- Spacer under the clamp lever that locks the tilting head of a bench tool grinder.
- Datum: the flat face of the iron bracket, square to the bolt's axis.
- An 8 mm bolt passes through. It turns with the head when the head is tilted and ends 23 mm beyond the datum. Its key, 2 mm wide, reaches 4.8 mm from the axis and lies 0.5 to 8.5 mm from the datum.
- The lever's steel insert, 13 mm across, screws onto the bolt's M8 end and presses on the spacer. It needs at least 8 mm of thread.
- Tilting must not turn the lever on its thread.
- A second lever's hub stands 29 mm off the datum. Where this lever's handle passes over it, the handle's underside is 21 mm above its own seat.
- Clamping force 3,100 N; 1,000 a year.

The collar lifts one lever over another and passes on 3,100 N. It needs more than 29 - 21 = 8 mm of length for the handle to pass. At 12 mm it passes with 4 mm to spare, and the lever keeps 11 mm of thread.

The lever's insert presses on about 71 mm², between its 13 mm rim and the chamfered hole. That is 3,100 / 71 = 44 N/mm², well within C45. The outside is 16 mm, which spreads the force wider on the bracket's softer iron.

A keyway 2 mm wide ties the collar to the bolt. When the head tilts, the collar slides on the bracket and turns with bolt and lever. Without the key, the bracket could hold the collar back, and the collar would drag the lever round on its thread.

The keyway reaches 5 mm from the axis, 0.2 mm clear of the key, and leaves 3 mm of wall. It runs right through, so it can be broached after turning. The piece is blackened.

CAD program (build123d, mm):

```python
"""Tilt collar. Keyed to the bolt, so that tilting doesn't turn the lever on its thread. It carries the lever over the bracket's own."""

from build123d import *

LEAD_IN = 0.5
TILT_BOLT_HOLE = 8.2
TILT_COLLAR_D, TILT_COLLAR_L = 16, 12
TILT_KEY = 2
TILT_KEYWAY_DEPTH = 1


def turned(*profile, mode=Mode.ADD):
    """Revolves the outline (radius, z) about z."""
    with BuildSketch(Plane.XZ) as section:
        Polygon(*profile, align=None)
    revolve(section.sketch, Axis.Z, mode=mode)


def ring(outside, bore, z0, z1, edge=0.4):
    """A ring or plug with its outer edges broken."""
    r = outside / 2
    turned((bore / 2, z0), (r - edge, z0), (r, z0 + edge), (r, z1 - edge), (r - edge, z1), (bore / 2, z1))


def bore_through(d, z0, z1, lead=LEAD_IN):
    r = d / 2
    turned((0, z0), (r + lead, z0), (r, z0 + lead), (r, z1 - lead), (r + lead, z1), (0, z1), mode=Mode.SUBTRACT)


def bush(outside, inside, z0, z1, edge=0.4, lead=LEAD_IN):
    ring(outside, 0, z0, z1, edge)
    bore_through(inside, z0, z1, lead)


def block(xs, ys, zs, mode=Mode.ADD):
    with Locations((min(xs), min(ys), min(zs))):
        Box(*(abs(b - a) for a, b in (xs, ys, zs)), align=Align.MIN, mode=mode)


with BuildPart() as spacer:
    bush(TILT_COLLAR_D, TILT_BOLT_HOLE, 0, TILT_COLLAR_L, lead=0.3)
    block((0, 4 + TILT_KEYWAY_DEPTH), (-TILT_KEY / 2, TILT_KEY / 2), (0, TILT_COLLAR_L), Mode.SUBTRACT)

result = spacer.part
```
